Three of these hold a lift's drive plate level above the base plate of a robot, so 1,200 are needed a year. The two plates' faces are 35 mm apart, and each has a bored seat 8 mm across and 2.5 mm deep for every post; an M4 screw runs down from the upper plate, through the post, into the base. The lift's screw stands midway between two of the posts and pushes or pulls with up to 350 N, its belt runs to a motor on the same plate, so that nearly all of the belt's pull stays within the plate, and the ears over the posts are 14 mm wide.

The post sets both the height and the place of the lift's bearings, so the clamping screw shouldn't locate anything. A spigot on each end does that: 7.96 mm in the 8 mm seat, and 2 mm long, so it ends 0.5 mm short of the seat's floor and the shoulders bear.

The shoulders are 35 mm apart and 12 mm across, inside the 14 mm ears. The M4 screw loads them most: tightened to 2 N m, it clamps with about 2.5 kN. With half the lift's force, 175 N, that makes 2.7 kN on a ring of about 52 mm², or 51 MPa, and the plates' aluminium, 6061-T6, yields at 240 MPa or more. Strength therefore doesn't decide the size.

A 4.5 mm bore lets the M4 screw through. The piece is round throughout, so it is turned from bar. Stainless 303 cuts freely and needs only passivation, with no coating to add to the fit of the spigots.

The model, in build123d:

```python
"""Drive post."""

from build123d import *

EDGE = 0.3  # lead-in and edge break
SLIP = 0.04  # play of a spigot in its seat
CLEARANCE = {2.5: 2.9, 3: 3.4, 4: 4.5, 5: 5.5, 6: 6.6}
DRIVE_POST = 35
DRIVE_POST_D, POST_SPIGOT = 12, (8, 2)  # the spigots sit in bored seats, and so place the screw's fixed bearing


def revolved(points):
    """The solid that an outline of (radius, z) sweeps about z."""
    with BuildPart() as part:
        with BuildSketch(Plane.XZ):
            Polygon(*dict.fromkeys(points), align=None)
        revolve(axis=Axis.Z)
    return part.part


def lathe_outline(outside, inside=(), start=0, lead=None):
    """The outer and inner line of a turned piece as (radius, z), both rising, with every sharp edge broken.
    A step is (diameter, z of its end), a cone (diameter, end diameter, z); lead gives chamfers of another size, or 0 for none, by (diameter, z)."""
    lines = []
    for steps, side in ((outside, 1), (inside, -1)):
        z, points, line = start, [], []
        for step in steps:
            points += [(step[0] / 2, z), (step[-2] / 2, z := step[-1])]
        points = list(dict.fromkeys(points))
        ends = [(p[0] - 5 * side, p[1]) for p in (points[0], points[-1])] if points else [None, None]
        for before, (r, z), after in zip([ends[0], *points], points, [*points[1:], ends[1]]):
            a, b = Vector(before) - Vector(r, z), Vector(after) - Vector(r, z)
            size = (lead or {}).get((2 * r, z), min(EDGE, a.length / 2.5, b.length / 2.5))
            if abs(a.dot(b)) < 1e-9 and side * a.cross(b).Z < 0:
                line += [(round(r + size * v.X / v.length, 4), round(z + size * v.Y / v.length, 4)) for v in (a, b)]
            else:
                line.append((r, z))
        lines.append(line)
    return lines[0], lines[1] or [(0, start), (0, outside[-1][-1])]


DRIVE_POST_OUTLINE = lathe_outline([(POST_SPIGOT[0] - SLIP, 0), (DRIVE_POST_D, DRIVE_POST), (POST_SPIGOT[0] - SLIP, DRIVE_POST + POST_SPIGOT[1])],
                                   [(CLEARANCE[4], DRIVE_POST + POST_SPIGOT[1])], -POST_SPIGOT[1], {(CLEARANCE[4], -POST_SPIGOT[1]): 0, (CLEARANCE[4], DRIVE_POST + POST_SPIGOT[1]): 0})
outline = DRIVE_POST_OUTLINE

result = revolved(outline[0] + outline[1][::-1])
```
